The frame of a farm drone, which holds 48 V busbars, is closed from above by this part; x and y run from the frame's middle, and z = 0 is the beams' top. The opening is 268 x 340 mm between beams 20 mm wide, clamps cut its corners along |x| + |y| = 262, foam tape 6 mm thick seals when squeezed to 4, M4 rivet nuts sit at (±144, ±40) and (0, ±180), and battery sockets 48 mm wide rise at x = ±66 from y = 142 to the rear beam at 170. On top come a 0.2 kg flight computer on M3 dampers at (±45, -112 ±37) and a hood, 166 mm wide from y = -304 to 125, held by 2.9 mm tapping screws at (±90, -125) and (±90, 80); leads and a hand must pass inside under the hood, hosing must not, a fault must not feed a fire, and 4,000 are needed a year.

Busbars below call for a plastic that puts itself out, so this is PC-ABS in a V0 grade, moulded in one piece with its bosses.

The plate is 2.5 mm thick, with ears over the beams to the six nuts. A skirt 7 mm deep hangs 4 mm inside the beams and squeezes the foam. At the rear the outline steps in round each battery socket, again with 4 mm for foam. Just outside each socket the clamp stops the plate's tip at (±94, 162.5), 7.5 mm from the rear beam. One layer of 6 mm foam can't bridge that, and would leave a hole about 2 mm wide between socket and clamp, open to the hose. So before the cover goes on, 10 mm of the same tape is stuck to the rear beam's inner face on each side, from the socket outward. There two layers, 12 mm together, are squeezed to 7.5, a little more than the rest. This piece keeps the tape's full width of 9.5 mm: it is pressed in between the socket's screw ear and the clamp's lip, which are 8 mm apart, so that no water creeps over it.

For the leads and a hand I open a hatch of 130 x 110 mm behind the computer, where the hood covers it. Water that creeps under the hood meets a rim 3 mm high round the hatch and stays out. Two ribs under the plate, 4.5 mm deep, stiffen it between the computer and the hatch. The hood's screws bite into bosses that reach 6 mm below the plate, since 2.5 mm alone would give a tapping screw little thread.

The part in build123d (millimetres):

```python
"""Top cover."""

import math
from build123d import *

def tan(degrees):
    return math.tan(math.radians(degrees))


def four(x, y):
    return [(-x, -y), (x, -y), (x, y), (-x, y)]


def both_sides(half):
    """An outline from its +x half."""
    return [*half, *[(-c[0], *c[1:]) for c in reversed(half) if c[0]]]


Z = Vector(0, 0, 1)
SIDES = (1, -1)
CLEAR = {3: 3.4, 4: 4.5, 5: 5.5, 6: 6.6, 8: 8.2}  # clearance holes by thread
PILOT = {2.9: 2.3, 4.2: 3.3}  # pilot holes by tapping screw
RIVET_NUT_D, LOW_HEAD = {4: 6, 5: 7, 6: 9}, 0.5  # holes by blind rivet nut, and the height of a low head
DRAFT = 1
BEAM_W = 20
SIDE_X = 144
CROSS_Y = 180
CROSS_HALF = SIDE_X - BEAM_W / 2
COVER_SCREW_Y = 40
COVER_T = 2.5
GASKET_GAP = 4
SKIRT_H = 7
SKIRT_WALL = 2
COVER_EAR = 14
COVER_X, COVER_Y, COVER_CORNER = CROSS_HALF - GASKET_GAP, CROSS_Y - BEAM_W / 2 - GASKET_GAP, 39.5
HATCH = (130, 110)
HATCH_Y = 50
NOSE_TABS = [(s * 90, y) for s in SIDES for y in (-125, 80)]
NOSE_HALF = 85
PACK_X = 66
SOCKET_W = 48
SOCKET_L = 28
COMPUTER_Y = -112
COMPUTER_POSTS = four(45, 37)


def level(z):
    return Plane.XY.offset(z)


def outline(corners, plane=Plane.XY, inset=0):
    """A polygon of (x, y) or (x, y, corner radius)."""
    with BuildSketch(plane) as sketch:
        Polygon(*[c[:2] for c in corners], align=None)
        for x, y, radius in (c for c in corners if len(c) > 2):
            fillet(sketch.vertices().sort_by_distance((x, y, 0))[0], radius)
        if inset:
            offset(amount=-inset, kind=Kind.INTERSECTION)
    return sketch.sketch


def pad(w, h, radius, plane=Plane.XY, centre=(0, 0), turn=0):
    with BuildSketch(plane) as sketch, Locations(centre):
        RectangleRounded(w, h, radius, rotation=turn) if radius else Rectangle(w, h, rotation=turn)
    return sketch.sketch


def drafted(sketch, amount, draft, mode=Mode.ADD):
    """An extrusion whose sides lean in by the draft."""
    for face in sketch.faces():
        way = face.normal_at() * math.copysign(1, amount)
        prism = Solid.extrude(face, way * abs(amount))
        sides = prism.faces().filter_by(lambda f: abs(f.normal_at().dot(way)) < 0.5)
        add(prism.draft(sides, Plane(face.center(), z_dir=way), draft), mode=mode)


def post(foot, d, length, draft=0, way=Z, mode=Mode.ADD):
    """A round boss that narrows from its foot by the draft."""
    plane = Plane(foot, z_dir=way)
    add(Solid.make_cone(d / 2, d / 2 - length * tan(draft), length, plane) if draft else Solid.make_cylinder(d / 2, length, plane), mode=mode)


def bore(mouth, d, depth, draft=0, way=-Z):
    post(mouth, d, depth, draft, way, Mode.SUBTRACT)


def over_rivet_nut(mouth, depth, way):
    """A hole for M4, with room for the nut's low head."""
    bore(mouth, CLEAR[4], depth, way=way)
    bore(mouth, RIVET_NUT_D[4] + 2, LOW_HEAD, way=way)


COVER_SCREWS = [*four(SIDE_X, COVER_SCREW_Y), (0, -CROSS_Y), (0, CROSS_Y)]
COVER_FRONT = [(COVER_X - COVER_CORNER, -COVER_Y), (COVER_X, COVER_CORNER - COVER_Y), (COVER_X, COVER_Y - COVER_CORNER)]
NOTCH_IN, NOTCH_OUT = (PACK_X - s * (SOCKET_W / 2 + GASKET_GAP) for s in SIDES)  # the tips outside them meet a second piece of foam, on the rear beam
TOP_PLAN = both_sides([*COVER_FRONT, (NOTCH_OUT, COVER_X + COVER_Y - COVER_CORNER - NOTCH_OUT), (NOTCH_OUT, COVER_Y - SOCKET_L), (NOTCH_IN, COVER_Y - SOCKET_L), (NOTCH_IN, COVER_Y)])


def cover_blank(plan, up):
    """A plate with ears on the beams and a skirt between them; z = 0 is the beams' face."""
    with BuildPart() as cover:
        drafted(outline(plan), -up * SKIRT_H, DRAFT)
        drafted(outline(plan, inset=SKIRT_WALL), -up * SKIRT_H, -DRAFT, Mode.SUBTRACT)
        extrude(outline(plan), up * COVER_T)
        extrude(pad(2 * SIDE_X + BEAM_W, 132, 4), up * COVER_T)
        extrude(pad(COVER_EAR, 2 * CROSS_Y + COVER_EAR, 4), up * COVER_T)
        if up > 0:
            extrude(pad(2 * NOSE_HALF, 2 * BEAM_W, 0, centre=(0, BEAM_W / 2 - CROSS_Y)), COVER_T)
        for x, y in COVER_SCREWS:
            over_rivet_nut((x, y, 0), COVER_T, Z * up)
    return cover.part


with BuildPart() as cover:
    add(cover_blank(TOP_PLAN, 1))
    extrude(pad(HATCH[0] + 4, HATCH[1] + 4, 22, level(COVER_T), (0, HATCH_Y)), 3)  # keeps wash water out of the hatch
    drafted(pad(*HATCH, 20, level(COVER_T + 3), (0, HATCH_Y)), -COVER_T - 3, DRAFT, Mode.SUBTRACT)
    for s in SIDES:
        for x in (104, 114, 124):
            extrude(pad(2, 220, 0.9, level(COVER_T), (s * x, 0)), 2)
    for y in (-50, -20):
        drafted(pad(2 * COVER_X - SKIRT_WALL, 1.6, 0, centre=(0, y)), -4.5, DRAFT)
    for x, y in NOSE_TABS:
        post((x, y, 0), 6.6, 6, DRAFT, -Z)
        bore((x, y, COVER_T), PILOT[2.9], COVER_T + 6)
    for x, y in COMPUTER_POSTS:
        bore((x, COMPUTER_Y + y, COVER_T), CLEAR[3], COVER_T)

result = cover.part
```
